A toy drone's camera is aimed by hand, from level to 45 degrees down, by turning a small head that carries the sensor: a module with a 6 x 6 x 2.5 mm body and a 5 mm lens barrel, 4.5 mm long in all, with a 6 mm wide flex leaving its back. Measured from the middle of the tilt axis, the split case has cheeks at ±5.4 mm, 2.8 mm trunnion seats out to ±7.8, a wall 5.1 mm behind, and on one side a recess 6.0 mm out for an O-ring of 2.5 x 1 mm that must hold the angle. On the other side a notch in the cheek, its floor 6.45 mm out and its end 3.8 mm behind the axis, offers two stop faces behind the axis, one level with it and one rising at 45 degrees, 1.4 mm off the axis; 100,000 a year.

The head is a drum of 4.6 mm radius, which turns 0.5 mm clear of the wall behind it, with a snout 8.2 mm across for finger and thumb. It is 10.4 mm wide and turns on 2.6 mm trunnions.

Friction holds the angle. The O-ring has 0.8 mm between the head's flank and its recess, so its 1 mm cord is squeezed by 20 %. That pushes the head sideways, and a 4.5 mm boss on the far flank takes the thrust against the cheek. Beside it a lug 1.4 mm thick, which reaches 3.3 mm behind the axis, meets the two stop faces at level and at 45 degrees.

The sensor presses in from behind on crush ribs, and the pocket stays open there for the flex. In front, a 2.4 mm aperture widens at 45 degrees. ABS moulding suits it, drawn along the line of sight so that pocket and aperture need no slides.

The model, in CadQuery:

```python
"""Lens head. Looks along +z and tilts about x."""

import math
import cadquery as cq

DRAFT = 0.7
SLIP, GRIP, LEAD_IN = 0.05, 0.1, 0.3  # a push fit's seat is SLIP over size, and its crush ribs are GRIP under
CRUSH_RIB_D, CRUSH_RIB_L = 0.6, 3  # short, so that a hand pushes the fit home
HEAD_R, HEAD_W, SNOUT_D, SNOUT_L, TRUNNION_D, TRUNNION_L, APERTURE = 4.6, 10.4, 8.2, 6.5, 2.6, 2.5, 2.4
STOP_LUG, STOP_LUG_W, STOP_LUG_T = 3.3, 1, 1.4  # ends the tilt both ways
O_RING_BORE = 2.5
O_RING_CORD = 1
MODULE_SIDE = 6
MODULE_FRONT = 4.6
BAY_HALF = HEAD_W / 2 + 0.2


def lean(length, angle=DRAFT):
    return abs(length) * math.tan(math.radians(angle))


def crush_rib(depth):
    """A rib at the floor of a seat along +z, with a ramp toward the mouth."""
    start = max(depth - CRUSH_RIB_L, 2 * LEAD_IN)
    r = CRUSH_RIB_D / 2
    return (
        cq.Workplane("XZ")
        .polyline([(0, start - LEAD_IN), (r - lean(LEAD_IN, 25), start - LEAD_IN), (r, start), (r, depth + 1), (0, depth + 1)])
        .close()
        .revolve(360, (0, 0, 0), (0, 1, 0))
    )


def box_seat(side, depth):
    """A square seat along +z, with a lead-in at its mouth."""
    lead_in = (
        cq.Workplane()
        .rect(side + 2 * LEAD_IN, side + 2 * LEAD_IN)
        .workplane(offset=LEAD_IN)
        .rect(side, side)
        .loft(ruled=True)
    )
    return lead_in.union(cq.Workplane(origin=(0, 0, LEAD_IN)).rect(side, side).extrude(depth - LEAD_IN))


def ribbed_box(side, depth):
    """A square seat that grips on two crush ribs a side."""
    half, sunk = (side + SLIP) / 2, (CRUSH_RIB_D - GRIP - SLIP) / 2
    places = [at for a in (1, -1) for b in (1, -1) for at in ((a * (half + sunk), b * half / 2), (a * half / 2, b * (half + sunk)))]
    rib = crush_rib(depth).val()
    ribs = cq.Workplane().pushPoints(places).eachpoint(lambda loc: rib.moved(loc))
    return box_seat(2 * half, depth).cut(ribs)


def module_pocket():
    body_front, mouth = MODULE_FRONT - 2, (MODULE_SIDE + SLIP) / 2 + LEAD_IN + lean(HEAD_R + 1, 1)
    entry = cq.Workplane(origin=(0, 0, -HEAD_R - 1)).rect(2 * mouth, 2 * mouth).extrude(HEAD_R + 1, taper=1)
    barrel = cq.Workplane(origin=(0, 0, body_front)).circle((MODULE_SIDE - 0.8) / 2).extrude(2.1)
    return ribbed_box(MODULE_SIDE, body_front), entry, barrel


snout = (
    cq.Workplane("XZ")
    .polyline([(0, 0), (SNOUT_D / 2 + lean(SNOUT_L, 1), 0), (SNOUT_D / 2, SNOUT_L - 0.5), (SNOUT_D / 2 - 0.5, SNOUT_L), (0, SNOUT_L)])
    .close()
    .revolve(360, (0, 0, 0), (0, 1, 0))
)
tip = HEAD_W / 2 - lean(2 * HEAD_R)
flanks = (
    cq.Workplane("XZ")
    .polyline([(HEAD_W / 2, 0), (tip, 2 * HEAD_R), (-tip, 2 * HEAD_R), (-HEAD_W / 2, 0), (-tip, -2 * HEAD_R), (tip, -2 * HEAD_R)])
    .close()
    .extrude(2 * HEAD_R, both=True)
)
trunnions = cq.Workplane("YZ").circle(TRUNNION_D / 2).extrude(HEAD_W / 2 + TRUNNION_L, both=True)
shoulder = cq.Workplane("YZ").circle(O_RING_BORE / 2 + O_RING_CORD).extrude(BAY_HALF)  # takes the O-ring's thrust
stop_lug = cq.Workplane(origin=(HEAD_W / 2 - 0.5, 0, -STOP_LUG)).box(STOP_LUG_W + 0.5, STOP_LUG_T, STOP_LUG, centered=False)

head = (
    cq.Workplane("YZ")
    .circle(HEAD_R)
    .extrude((HEAD_W + 1) / 2, both=True)
    .union(snout)
    .intersect(flanks)
    .union(trunnions)
    .union(shoulder)
    .union(stop_lug)
    .faces(">Z")
    .workplane(origin=(0, 0, 0))
    .cskHole(APERTURE, APERTURE + 2, 90, depth=SNOUT_L)
)
for tool in module_pocket():
    head = head.cut(tool)

result = head
```
